Design the base on which cans stand in a table can opener. It lies on a worktop and overhangs its edge. Datum: the axis of the opener's sliding bar; x runs over the worktop.

- A square guide collar, 25.5 mm with 3 mm corners, comes up through the deck at the datum.
- Cans up to 157 mm across are slid against the collar, so nothing else may stand above the deck.
- A casting hangs under the deck on four M5 fixings at x = -12 and 69, y = ±30. It is 74 mm wide and runs from x = -20 to 80. Where it lies over the worktop, it reaches 11.2 mm below the deck's underside and must not touch the worktop.
- The two front fixings pull down with 500 N each; the worktop's surface carries this.

Footprint: 280 x 130 mm at most. It is wiped with hot detergent. 4,000 a year.

The deck must stand clear of the worktop and carry 1000 N down to it, so I make an inverted tray with a flange all round. It is drawn from a laser-cut blank of 2 mm stainless 304 and polished.

The height is 14 mm: 2 of sheet, 11.2 for the casting and 0.8 to spare. The 10 mm flange spreads the clamp force on the worktop.

A 157 mm can against the collar ends at x = 170, and the flat deck runs to 187. The whole is 246 x 110 mm. Wide cans overhang the sides, which saves worktop.

Drawing asks for walls that lean 8 degrees, a 7 mm radius round the deck, 3 mm at the foot and 22 mm in the tray's corners. The holes are cut after drawing, so that they stay true: a 25.6 mm square for the collar and four of 5 mm for clinched studs, whose heads end flush with the deck.

The part in CadQuery (millimetres):

```python
"""Base."""

from math import radians, tan
import cadquery as cq

BASE_T, BASE_H, BASE_X, BASE_WALL_ANGLE = 2, 14, 82, 8
PAN_L, PAN_CORNER, PAN_EDGE, PAN_ROOT, FLANGE, FLANGE_CORNER = 226, 22, 7, 3, 10, 12
PAN_W = 90
CLAMP_X = 69
STUD_D = 5
STUD_XS = (-12, CLAMP_X)
STUD_Y = 30
STUDS = [(x, y) for x in STUD_XS for y in (-STUD_Y, STUD_Y)]
COLLAR = 25.5
COLLAR_R = 3
GUIDE_PLAY = 0.1


def rounded_rect(length, width, radius):
    return cq.Sketch().rect(length, width).vertices().fillet(radius)


def pan_form(inset):
    """All that lies under the base's outer face (inset 0) or inner face (inset BASE_T)."""
    depth = BASE_H - BASE_T
    shrink = inset * tan(radians(45 - BASE_WALL_ANGLE / 2))
    z = -depth - inset
    root = cq.selectors.BoxSelector(
        (BASE_X - PAN_L / 2 - 1, -PAN_W / 2 - 1, z - 1),
        (BASE_X + PAN_L / 2 + 1, PAN_W / 2 + 1, z + 1),
        boundingbox=True,
    )
    pan = (
        cq.Workplane("XY", origin=(BASE_X, 0, z))
        .placeSketch(rounded_rect(PAN_L - 2 * shrink, PAN_W - 2 * shrink, PAN_CORNER - shrink))
        .extrude(depth, taper=BASE_WALL_ANGLE)
    )
    return (
        cq.Workplane("XY", origin=(BASE_X, 0, z))
        .box(PAN_L + 6 * FLANGE, PAN_W + 6 * FLANGE, BASE_H, centered=(True, True, False))
        .translate((0, 0, -BASE_H))
        .union(pan)
        .edges(root)
        .fillet(PAN_ROOT + inset)
        .faces(">Z")
        .edges()
        .fillet(PAN_EDGE - inset)
    )


collar = (
    cq.Workplane("XY")
    .placeSketch(rounded_rect(COLLAR + GUIDE_PLAY, COLLAR + GUIDE_PLAY, COLLAR_R))
    .extrude(-BASE_T)
)
studs = cq.Workplane("XY").pushPoints(STUDS).circle(STUD_D / 2).extrude(-BASE_T)

base = (
    cq.Workplane("XY", origin=(BASE_X, 0, 0))
    .placeSketch(rounded_rect(PAN_L + 2 * FLANGE, PAN_W + 2 * FLANGE, FLANGE_CORNER))
    .extrude(BASE_H + 1, both=True)
    .intersect(pan_form(0))
    .cut(pan_form(BASE_T))
    .cut(collar)
    .cut(studs)
)

result = base
```
